When a prosthetic finger bends, its fork swings round the domed end of the motor tube, and cloth or skin can get drawn into the gap on the back of the joint. We want a small piece on the fork that closes this gap.

Datum: the joint's axis; x along the fork toward the tip, z toward the nail. The fork's bridge has a flat face at x = 6.9, 9.7 mm wide, from z = 2.2 to 5.1, with solid metal behind it. The dome and the tube's edge stay within 6.76 mm of the joint's axis while the fork bends from 28° to 125°. The dome is part of a ball, 6.23 mm in radius; on the tube, its centre lies 0.23 mm behind the joint's axis and 0.7 mm toward the palm. The tube's edge is 11 mm across, and the fork's cheeks are 14.7 mm apart.

It carries no load beyond a stray pull. It must not scratch the dome, and shouldn't show beyond the fork's back by more than half a millimetre. 800 a year, in rain and sweat.

A stiff piece would have to clear the dome and the tube's edge at every angle, so its inner face would be an arc about the joint's axis, with a radius of 6.93 mm. That leaves 0.17 mm at the tube's edge, the closest point, and more over the rest of the dome.

Such a piece doesn't close the gap: with the fork at 28°, its lip stands 1.1 mm off the dome in the middle, because the dome's centre lies off the joint's axis, and 2.3 mm at the piece's ends, because the dome is round across the finger too and the inner face is straight. Thin cloth can slip under, and at a width of 8.6 mm, which fits the flat of the bridge, 3 mm stay open to each of the fork's cheeks. No stiff lip can close this: at 28° the dome under the lip's edge lies 5.8 mm from the joint's axis, but the tube's edge later passes at 6.76 mm.

So the piece is of soft polyurethane rubber, with a lip 0.5 mm thick that rests on the dome. The lip's edge is hollowed to the dome's round, as the dome stands at 28°. The hollow's radius is 6.13 mm, 0.1 mm less than the dome's, so the lip still touches if it is moulded a little short. It is 14.5 mm wide, which leaves 0.1 mm to each cheek, and its front corners follow the slot's, 2.5 mm in radius.

The lip gives way by 1 mm as the tube's edge passes. Its top leaves the bridge at z = 3.8, and its edge is then tilted up to about z = 5.4, 0.3 mm above the fork's back.

Beside the dome the lip reaches back to x = 2. Behind that, a groove about 3 mm wide stays open between the tube's round side and each cheek. A piece printed in soft rubber should be tried with cloth before the mould is cut, at these grooves too, and also to see that the lip doesn't fold under when the finger straightens.

The lip grows from a foot 8.6 mm wide, which is bonded to the flat of the bridge and ends level with the fork's back. The foot is 0.5 mm thick, and clears the tube's edge by 0.2 mm. A round peg, 1.4 mm in diameter and 1.4 mm long, enters a hole in the bridge and places it for bonding; no screw would fit.

Nylon won't scratch the dome if it is pressed against it, and bends before it breaks, but it is too stiff for a lip that rests on the dome. Soft polyurethane of the polyether kind, of about 70 Shore A, is as gentle to the dome, stands rain and sweat, and can be bonded too. So small a shape with a peg is hard to hold for cutting, and a simple mould makes the year's 800 in short runs.

CAD program (CadQuery, mm):

```python
"""Deflector, of soft polyurethane rubber. Its lip rests on the tube's domed end, to keep cloth out of the joint."""

import cadquery as cq

FORK_TOP = 5.1
BRIDGE_X, BRIDGE_R = 6.9, 2.5    # R: the round corners between bridge and cheeks
FOOT_W, FOOT_T, FOOT_BOTTOM = 8.6, 0.5, 2.8
LIP_W, LIP_T, LIP_TOP, LIP_REAR = 14.5, 0.5, 3.8, 2
DOME_R, DOME_AT = 6.23, (0.12, -0.73)      # x, z of its centre, with the fork at 28 degrees
LIP_PRESS = 0.1                  # the lip is moulded so far into the dome, and rests on it
PEG_D, PEG_L, PEG_Z = 1.4, 1.4, 3.7


def foot_side():
    """Side view of the foot, which is bonded to the bridge."""
    back = BRIDGE_X - FOOT_T
    return (
        cq.Workplane("XZ")
        .polyline([(BRIDGE_X, FOOT_BOTTOM), (back, FOOT_BOTTOM), (back, FORK_TOP - FOOT_T), (BRIDGE_X, FORK_TOP)])
        .close()
    )


def lip_outline():
    """The lip from above, before it is hollowed: it fills the fork's slot from cheek to cheek."""
    return (
        cq.Sketch()
        .push([((LIP_REAR + BRIDGE_X) / 2, 0)])
        .rect(BRIDGE_X - LIP_REAR, LIP_W)
        .reset()
        .vertices(">X")
        .fillet(BRIDGE_R)
        .reset()
    )


foot = foot_side().extrude(FOOT_W / 2, both=True)
lip = cq.Workplane("XY").workplane(offset=LIP_TOP - LIP_T).placeSketch(lip_outline()).extrude(LIP_T)
dome = cq.Workplane("XY").sphere(DOME_R - LIP_PRESS).translate((DOME_AT[0], 0, DOME_AT[1]))
peg = cq.Workplane("YZ", origin=(BRIDGE_X, 0, PEG_Z)).circle(PEG_D / 2).extrude(PEG_L)

result = foot.union(lip).cut(dome).union(peg)
```
